A 9-inch monitor is set into the front of a machine hood and has to be held from behind.

- Hood: 1.5 mm painted steel with a window of 222 × 149 mm; datum is its outer face and the window's centre
- Monitor: 220 × 147 mm, 0.9 kg; its back lies 22 mm behind the datum face
- Monitor threads: four M4, 8 mm deep, on a 75 mm square about the centre
- The video lead leaves the middle of the monitor's back
- An operator may press the screen with 50 N
- The monitor goes in from the front and must come out again for replacement
- 150 a year

The monitor's back lies 20.5 mm behind the hood's inner face, so the bracket has to bridge that depth and span the window.

A hat-shaped strip of 1.5 mm DC01 does it with four bends: two 24 mm feet on the hood's inside, two short walls, and a web at the monitor's back. It is laser-cut, folded, and welded in before the hood is coated. The walls stand 232 mm apart, which leaves 6 mm beside the case on each side.

The strip is 100 mm high, enough to surround the 75 mm hole square. A 24 mm hole in the middle lets the lead and its plug through.

At 50 N on the screen, each pair of screws takes 25 N at 78.5 mm from a wall. Across the central hole that gives 1963/28.5 = 69 MPa, about half of the steel's lowest yield strength.

CAD program (CadQuery, mm):

```python
"""Monitor bracket."""

import cadquery as cq

CLEAR = {3: 3.4, 4: 4.5, 5: 5.5, 6: 6.6, 12: 13}  # ISO 273 clearance holes
SHEET = 1.5

MONITOR_W = 220
MONITOR_Y = (-12, 22)
VESA = [(x, z) for x in (-37.5, 37.5) for z in (-37.5, 37.5)]  # VESA 75

wide, deep = MONITOR_W / 2 + 6, MONITOR_Y[1]
face = [(-wide - 24, SHEET), (-wide, SHEET), (-wide, deep), (wide, deep), (wide, SHEET), (wide + 24, SHEET)]
other = [
    (-wide - 24, 2 * SHEET),
    (-wide - SHEET, 2 * SHEET),
    (-wide - SHEET, deep + SHEET),
    (wide + SHEET, deep + SHEET),
    (wide + SHEET, 2 * SHEET),
    (wide + 24, 2 * SHEET),
]
bracket = cq.Workplane("XY").polyline(face + other[::-1]).close().extrude(50, both=True)

# the bends: inner radius SHEET, outer radius 2 * SHEET
inner = [other[1], face[2], face[3], other[4]]
outer = [face[1], other[2], other[3], face[4]]
for corners, radius in ((inner, SHEET), (outer, 2 * SHEET)):
    for x, y in corners:
        bracket = bracket.edges(cq.selectors.NearestToPointSelector((x, y, 0))).fillet(radius)

bracket = (
    bracket.copyWorkplane(cq.Workplane("XZ", origin=(0, deep, 0)))
    .pushPoints(VESA)
    .circle(CLEAR[4] / 2)
    .cutBlind(-SHEET)
    .pushPoints([(0, 0)])
    .circle(24 / 2)
    .cutBlind(-SHEET)
)

result = bracket
```
